- Keeps a wall clock's dial from falling out backward. Six are used per clock, 120,000 a year.
- Datum: the axis of an M5 pillar, 8 mm across flats. Its end is level with the back of the dial.
- The dial's edge has a notch of 5 mm radius round this axis. Solid board starts 5 mm inward of it.
- The clock's rim has its wall 7 mm outward of the axis.
- An M5 button-head screw with a 9.5 mm head goes into the pillar from behind.
- The clip must not swing off the dial while its screw is tightened.
- Load: the dial with its works weighs 1.7 kg, and a hand is pressed on with about 18 N while the clock lies face up. Each clip then takes about 6 N.
- Out of sight, in dry rooms.

A flat plate is enough, since pillar and dial end at the same level. I blank it from 1.2 mm galvanised steel, which needs no paint, and pierce its 5.5 mm hole in the same stroke.

The plate is 28 × 18 mm, with its hole off centre. Inward it reaches 21.5 mm and covers 16.5 mm of solid board. Outward its heel ends 6.5 mm from the hole, 0.5 mm short of the rim's wall. The heel's corners, rounded to 2 mm, reach 10.3 mm from the hole, so they meet the wall after 3 to 4 degrees of turn. The screw can then be tightened with one hand.

With 6 N at its far end, the plate bends at the edge of the screw head, 16.75 mm away: 6 × 16.75 / (18 × 1.2² / 6) = 23 MPa. That is far below the steel's yield.

The model, in CadQuery:

```python
"""Dial clip."""

import cadquery as cq

M5_HOLE = 5.5
DIAL_CLIP_L, DIAL_CLIP_W, DIAL_CLIP_T, DIAL_CLIP_CORNER = 28, 18, 1.2, 2
DIAL_CLIP_HEEL = 6.5  # from its hole to the end that the rim's wall keeps from turning

clip = (
    cq.Workplane("XY")
    .center(DIAL_CLIP_HEEL - DIAL_CLIP_L / 2, 0)
    .rect(DIAL_CLIP_L, DIAL_CLIP_W)
    .extrude(DIAL_CLIP_T)
    .edges("|Z")
    .fillet(DIAL_CLIP_CORNER)
    .cut(cq.Workplane("XY").circle(M5_HOLE / 2).extrude(DIAL_CLIP_T))
)

result = clip
```
